When somebody leans on the pan of an analytical balance, this part takes the load before the delicate cell does. It sits on a cast collar, 17 mm across with a bore of up to 12.5 mm, whose position scatters by some tenths; a brass barrel of 9 mm passes through it, and the barrel's 13 mm shoulder hangs 3 mm above the collar. The shoulder must land after sinking 1 mm, under pushes of 20 N, and a knock from the side must be caught after 0.2 mm; spills of water and ethanol come near, a 20 mm skirt moves round it, and 3,000 are made a year.

A side play of 0.2 mm is finer than the collar's place, so the bore cannot be cast in. A separate ring can be centred on the barrel's stem with a gauge and then bonded.

I turn it from 303 stainless, which bears the spills and the blows of a brass shoulder. The heights settle its thickness: 3 mm less 1 mm of travel leaves 2 mm. The bore is 9.4 mm, which gives the 0.2 mm all round. The outside follows the collar at 17 mm and leaves 1.5 mm to the skirt.

The shoulder lands on a band from 9.4 to 13 mm across, about 63 mm², so 20 N presses with only 0.3 MPa. Under the ring the bore opens in a 1 mm chamfer, which leaves a land 1 mm long to meet the barrel.

The model, in OpenSCAD:

```openscad
// Stop ring. Bonded on the collar, centred on the stem by a gauge: the barrel's shoulder lands on its face under overload, and the barrel meets its bore under a knock from the side.

$fn = 96;

COLLAR_D = 17;
STOP_RING_T = 2;
SIDE_PLAY = 0.2;
BARREL_D = 9;
STOP_RING_BORE = [
    [BARREL_D / 2 + SIDE_PLAY + 1, 0],
    [BARREL_D / 2 + SIDE_PLAY, 1],
    [BARREL_D / 2 + SIDE_PLAY, STOP_RING_T]
];
profile = concat([[COLLAR_D / 2, STOP_RING_T], [COLLAR_D / 2, 0]], STOP_RING_BORE);

rotate_extrude()
    polygon(profile);
```
